- Passes the waist motor's torque to the sun gear of a hollow reducer, round a cable tube.
- Datum: the sun gear's end face, Z = 0, on the waist axis.
- Sun gear: a spigot of 83.95 mm, 8 mm high, and six M6 threads on a 108 mm circle.
- Motor pinion: module 2, 28 teeth, 20° pressure angle, axis 130 mm away, toothed from Z −0.5 to 25.
- Bearing on the tube: 70 × 90 × 10 mm, from Z 13 to 23. The tooth load stands still while the wheel turns.
- Room: 224 mm diameter, up to Z 27.
- 244 N m at peak, about 880 rpm, in gear grease.
- 300 a year.

A centre distance of 130 mm at module 2 makes 130 teeth in all, so this wheel has 102. Its tip diameter is 208 mm, inside the 224 mm allowed.

At 244 N m the teeth carry 2.4 kN. The wheel is 23 mm thick, which lies wholly within the pinion's teeth. It is turned and hobbed from 16MnCr5, then case-hardened for wear. Hardening moves the bores, so both are ground afterwards.

The lower bore, 84 mm, centres on the sun gear's spigot. The upper one is 10 mm deep and 0.01 mm under the bearing's 90 mm. The load travels round the outer ring, which would creep if it were loose, so that ring is pressed into the wheel.

Six M6 heads are sunk 7 mm, and nothing stands above the top face at Z 23.

CAD program (CadQuery, mm):

```python
"""Centre wheel. Its underside, the brief's Z = 0, lies at Z = 305 here."""

import math
import cadquery as cq

BEARING_FIT = 0.01
CLEARANCE = {6: 6.6}  # ISO 273
COUNTERBORE = {6: 11}


def polar(r, angle):
    return r * math.cos(math.radians(angle)), r * math.sin(math.radians(angle))


TUBE_D = 70

MODULE = 2
WHEEL_TEETH = 102
BACKLASH = 0.08
WHEEL_SEAT, WHEEL_BEARING = 305, (TUBE_D, 90, 10)
WHEEL_TOP = WHEEL_SEAT + 23
EDGE = 0.5


def tooth_gaps(teeth, z0, z1):
    """Involute gaps at 20 degrees; a tooth lies on +X."""
    pitch_r, pressure = MODULE * teeth / 2, math.radians(20)
    base_r, root_r = pitch_r * math.cos(pressure), pitch_r - 1.25 * MODULE

    def flank_at(r, side):
        roll = math.acos(min(base_r / r, 1))
        half_tooth = (math.pi * MODULE / 2 - BACKLASH) / (2 * pitch_r) + math.tan(pressure) - pressure - math.tan(roll) + roll
        return polar(r, side * (180 / teeth - math.degrees(half_tooth)))

    radii = [root_r + 2.4 * MODULE * k / 5 for k in range(6)]
    left = [flank_at(r, 1) for r in radii]
    right = [flank_at(r, -1) for r in radii]
    gap = (
        cq.Workplane("XY", origin=(0, 0, z0))
        .spline(right)
        .lineTo(*left[-1])
        .spline(left[-2::-1], includeCurrent=True)
        .close()
        .extrude(z1 - z0)
        .val()
    )
    return (
        cq.Workplane("XY")
        .polarArray(0, 180 / teeth, 360, teeth)
        .eachpoint(lambda loc: gap.moved(loc))
    )


outer_r = MODULE * (WHEEL_TEETH + 2) / 2
bore_r = 84 / 2
bearing_r = (WHEEL_BEARING[1] - BEARING_FIT) / 2
shoulder_z = WHEEL_SEAT + 13

wheel = (
    cq.Workplane("XZ")
    .polyline([
        (outer_r - EDGE, WHEEL_SEAT),
        (outer_r, WHEEL_SEAT + EDGE),
        (outer_r, WHEEL_TOP - EDGE),
        (outer_r - EDGE, WHEEL_TOP),
        (bearing_r + EDGE, WHEEL_TOP),
        (bearing_r, WHEEL_TOP - EDGE),
        (bearing_r, shoulder_z),
        (bore_r + EDGE, shoulder_z),
        (bore_r, shoulder_z - EDGE),
        (bore_r, WHEEL_SEAT + EDGE),
        (bore_r + EDGE, WHEEL_SEAT),
    ])
    .close()
    .revolve(360, (0, 0, 0), (0, 1, 0))
    .faces(">Z")
    .workplane(origin=(0, 0, WHEEL_TOP))
    .polarArray(108 / 2, 0, 360, 6)
    .cboreHole(CLEARANCE[6], COUNTERBORE[6], 7)
)

result = wheel.cut(tooth_gaps(WHEEL_TEETH, WHEEL_SEAT - 1, WHEEL_SEAT + 24))
```
